Design the right-handed propeller for a small flooded thruster. It turns at 3,500 rpm in either direction and should give about 45 N; the motor's peak torque is 0.5 N·m. The motor's rotating bell is 36 mm in diameter and 25 mm long. From its end face, which is the datum, it offers two M3 threads 9 mm from the axis and, at right angles to them, two 6.5 mm openings at the same radius through which water must reach the motor. The duct's bore is 81 mm, cylindrical from 2 to 15 mm ahead of the datum. A fixed 40 mm fairing starts 6 mm behind the datum, and the motor's carrier ends 27 mm ahead of it at the hub, but its arms sweep back to 17 mm ahead at the duct. The water may carry sand. Yearly need: 80.

Thrust is wanted both ways, so the blades have a symmetrical lens section with equal edges. There are three, on an 80 mm pitch, 79 mm across; that leaves 1 mm to the duct. I print them in tough resin with the hub's bore upward, which suits twisted blades at 80 a year.

The hub is a 40 mm sleeve with 0.2 mm of play round the bell, flush with the fairing behind it. A 3 mm disc bears on the bell's end and takes two M3 screws. At peak torque each carries 0.5/(2 × 0.009) = 28 N. Their heads sit in a 2 mm recess and clear the fairing. Two 6.5 mm holes line up with the bell's openings, so water cools the motor and washes sand out.

Blades are about 2.7 mm thick at the hub and 1.5 mm at the tip. Each takes 15 N about 12 mm outside the hub; 180 N·mm on roughly 17 mm³ is 11 MPa.

The model, in FreeCAD:

```python
"""Propeller right. z runs aft along the axis; the bell's end face, the brief's datum, lies at z = 31."""

import math
import FreeCAD as App
import Part
from FreeCAD import Vector

CLEAR = {2: 2.4, 2.5: 2.9, 3: 3.4, 4: 4.5, 5: 5.5}
EDGE = 0.5
HUB_D = 40
CONE_WALL = 2
BELL_D = 36
BELL_END = 31
PROP_R, PROP_PITCH, PROP_START, PROP_DISC, PROP_END, PROP_SCREW_R, BLADE_Z = 39.5, 80, 5, 34, 36, 9, 23
BLADE_ROWS = ((14, 24, 3), (22, 27, 2.6), (31, 23, 2), (41, 13, 1.4))  # radius, chord, thickness
BLADE_EDGE, FLUSH_D = 0.8, 6.5


def polar(r, angle):
    return r * math.cos(math.radians(angle)), r * math.sin(math.radians(angle))


def circle_of(r, count, start=0):
    return [polar(r, start + 360 * k / count) for k in range(count)]


PROP_SCREWS, FLUSH_HOLES = circle_of(PROP_SCREW_R, 2), circle_of(PROP_SCREW_R, 2, 90)


def round_bar(d, z0, z1, at=(0, 0)):
    return Part.makeCylinder(d / 2, z1 - z0, Vector(at[0], at[1], z0))


def blade_section(r, chord, thickness):
    along = Vector(0, 2 * math.pi * r, hand * PROP_PITCH).normalize()
    across = Vector(1, 0, 0).cross(along)

    def point(u, v):
        return Vector(r, 0, BLADE_Z) + along * u + across * v

    # a lens section, as the blade works both ways
    c, e, t = chord / 2, BLADE_EDGE / 2, thickness / 2
    return Part.Wire([
        Part.Arc(point(-c, -e), point(0, -t), point(c, -e)).toShape(),
        Part.LineSegment(point(c, -e), point(c, e)).toShape(),
        Part.Arc(point(c, e), point(0, t), point(-c, e)).toShape(),
        Part.LineSegment(point(-c, e), point(-c, -e)).toShape(),
    ])


hand = 1

blade = Part.makeLoft([blade_section(*row) for row in BLADE_ROWS], True, False, False, 8)
blade = blade.common(round_bar(2 * PROP_R, PROP_START, PROP_END))

prop = round_bar(HUB_D, PROP_START, PROP_END)
prop = prop.multiFuse([blade.rotated(Vector(0, 0, 0), Vector(0, 0, 1), angle) for angle in (60, 180, 300)])
prop = prop.removeSplitter()

bore = BELL_D / 2 + 0.2
prop = prop.cut(round_bar(2 * bore, PROP_START, BELL_END))
prop = prop.cut(Part.makeCone(bore + EDGE, bore, EDGE, Vector(0, 0, PROP_START)))
prop = prop.cut(round_bar(HUB_D - 2 * CONE_WALL, PROP_DISC, PROP_END))
for at in PROP_SCREWS:
    prop = prop.cut(round_bar(CLEAR[3], BELL_END, PROP_DISC, at))
for at in FLUSH_HOLES:  # water cools the motor and washes the sand out
    prop = prop.cut(round_bar(FLUSH_D, BELL_END, PROP_DISC, at))

result = prop.removeSplitter()
Part.show(result)
```
